Five of these blades stand between two cone-shaped shrouds and make a pump's impeller. Six impellers share one shaft, which turns anticlockwise, seen from above, at 2975 rpm. Each has to lift 140 m³/h by about 23 m.

Heights count from the lower edge of the impeller's eye:
- The lower shroud's inner face is at 17.8 mm at a radius of 55 mm and ends at 84.5 mm.
- The upper shroud's underside is at 31 mm at a radius of 31 mm and ends at 71.5 mm.
- Both rise 1 mm for every 1.6 mm outward. The blade is joined to both.

Water comes up through the eye, 107 mm across inside, and leaves between the shrouds' rims.

The shaft's 241 N m is shared by 30 blades, 8 N m each, or about 130 N at their middle radius. Clean water to 80 °C, partly chlorinated. 45,000 a year.

At 45,000 a year the blade must be cheap, so it is curved in one direction only. It is blanked from 1.5 mm strip and rolled to a 64 mm radius, with the curve's axis parallel to the shaft. The blank's edges are cut to follow both cones, so it meets the shrouds closely enough for welding. Chlorinated water makes it 316.

It trails backward from the direction of turning. Seen from above, it stands at about 22° to the rim at its mean outlet radius of 76.75 mm.

The shrouds end at different radii, so both ends of the blade are slanted. The inlet edge runs from a radius of 39 mm at the upper shroud to 58 mm at the lower, across the water that comes up from the eye. The outlet edge runs from 70.5 to 83 mm, just inside both rims.

The 130 N act along the direction of turning, but the water presses square to the sheet, which stands at 27.5° to that direction at the middle radius. It so presses with 130 / sin 27.5° = 280 N, and on some 2,000 mm² these are 0.14 MPa. Over the 28 mm between the shrouds this bends the sheet with 0.14 × 28² / 8 / (1.5² / 6) = 37 MPa; 316 yields at about 200 MPa.

The model, in FreeCAD:

```python
"""Impeller blade. Z is the axis of the blade's own curve; the shaft's axis lies at x = -30.
z = 0 lies 32 mm below the lower edge of the impeller's eye."""

import math
import FreeCAD as App
import Part
from FreeCAD import Vector

STAGE = 122
SHEET = 1.5
SLOPE = 1.6  # of the flow out of an impeller: outward for each step up
EYE_R, EYE_Z, EYE_H, IMPELLER_R = 55, 32, 16, 84.5
FRONT_LINE = [(EYE_R, 0), (EYE_R, EYE_H), (IMPELLER_R, EYE_H + (IMPELLER_R - EYE_R) / SLOPE)]
HUB_SEAT_R = 24.5
BACK_Z, BACK_KNEE, BACK_R = 63, 31, 71.5
BACK_LINE = [(HUB_SEAT_R + 0.05, 0), (BACK_KNEE, 0), (BACK_R, (BACK_R - BACK_KNEE) / SLOPE)]
BLADE_ARC = 64
BLADE_OFFSET = 30
BLADE_SPAN = (39, 58, 70.5, 83)
BLADE_TIP = 4


def beside(line, gap):
    """The line that runs this far to the left of another."""
    ways = [(Vector(*b, 0) - Vector(*a, 0)).normalize() for a, b in zip(line, line[1:])]
    points = []
    for (x, y), before, after in zip(line, [ways[0], *ways], [*ways, ways[-1]]):
        mitre = (before + after) * (gap / (1 + before.dot(after)))
        points.append((x - mitre.y, y + mitre.x))
    return points


def between(line, x):
    """The second coordinate of a line of straights, at this first one."""
    points = sorted(line)
    (x0, y0), (x1, y1) = next((pair for pair in zip(points, points[1:]) if x <= pair[1][0]), points[-2:])
    return y0 + (y1 - y0) * (x - x0) / (x1 - x0)


def outline(angle, *points):
    """A closed wire through points (radius, height), in the half plane at this angle about Z."""
    turn = math.radians(angle)
    corners = [Vector(r * math.cos(turn), r * math.sin(turn), z) for r, z in points]
    return Part.makePolygon([*corners, corners[0]])


def ring(inner, outer, height):
    return Part.makeCylinder(outer, height).cut(Part.makeCylinder(inner, height))


def vane_rows(arc, offset, span, floor, roof):
    """Rows (angle about its own axis, lower edge, upper edge) of a rolled vane that stands between a floor and a roof, each a height for a radius."""
    marks = [math.acos((offset**2 + arc**2 - r**2) / (2 * offset * arc)) for r in span]
    rows = []
    for angle in [*[a + (b - a) * k / 5 for a, b in zip(marks, marks[1:]) for k in range(5)], marks[-1]]:
        faces = [math.sqrt(offset**2 + side**2 - 2 * offset * side * math.cos(angle)) for side in (arc - SHEET / 2, arc + SHEET / 2)]
        rows.append((math.degrees(angle), max(map(floor, faces)) + 0.02, min(map(roof, faces)) - 0.02))
    return rows


def blade_rows():
    """Swept back: 27 degrees at the inlet edge's mean radius, 22 at the outlet edge's."""
    (nose, foot, shoulder, tip), front = BLADE_SPAN, [(r, EYE_Z + z) for r, z in beside(FRONT_LINE, SHEET)[1:]]
    back = [(r, BACK_Z + z) for r, z in BACK_LINE[1:]]
    leading = [(nose, between(back, nose) - BLADE_TIP), (foot, between(front, foot))]
    trailing = [(shoulder, between(back, shoulder)), (tip, between(front, tip) + BLADE_TIP)]
    return vane_rows(BLADE_ARC, BLADE_OFFSET, BLADE_SPAN, lambda r: max(between(front, r), between(leading, r)),
                     lambda r: min(between(back, r), between(trailing, r - 0.5)))


arc = BLADE_ARC
rows = blade_rows()

sections = [outline(180 - angle, (arc - 3, low), (arc + 3, low), (arc + 3, high), (arc - 3, high)) for angle, low, high in rows]
sheet = Part.makeLoft(sections, True, True)  # solid, ruled
sheet = sheet.common(ring(arc - SHEET / 2, arc + SHEET / 2, 2 * STAGE))

result = sheet
Part.show(result)
```
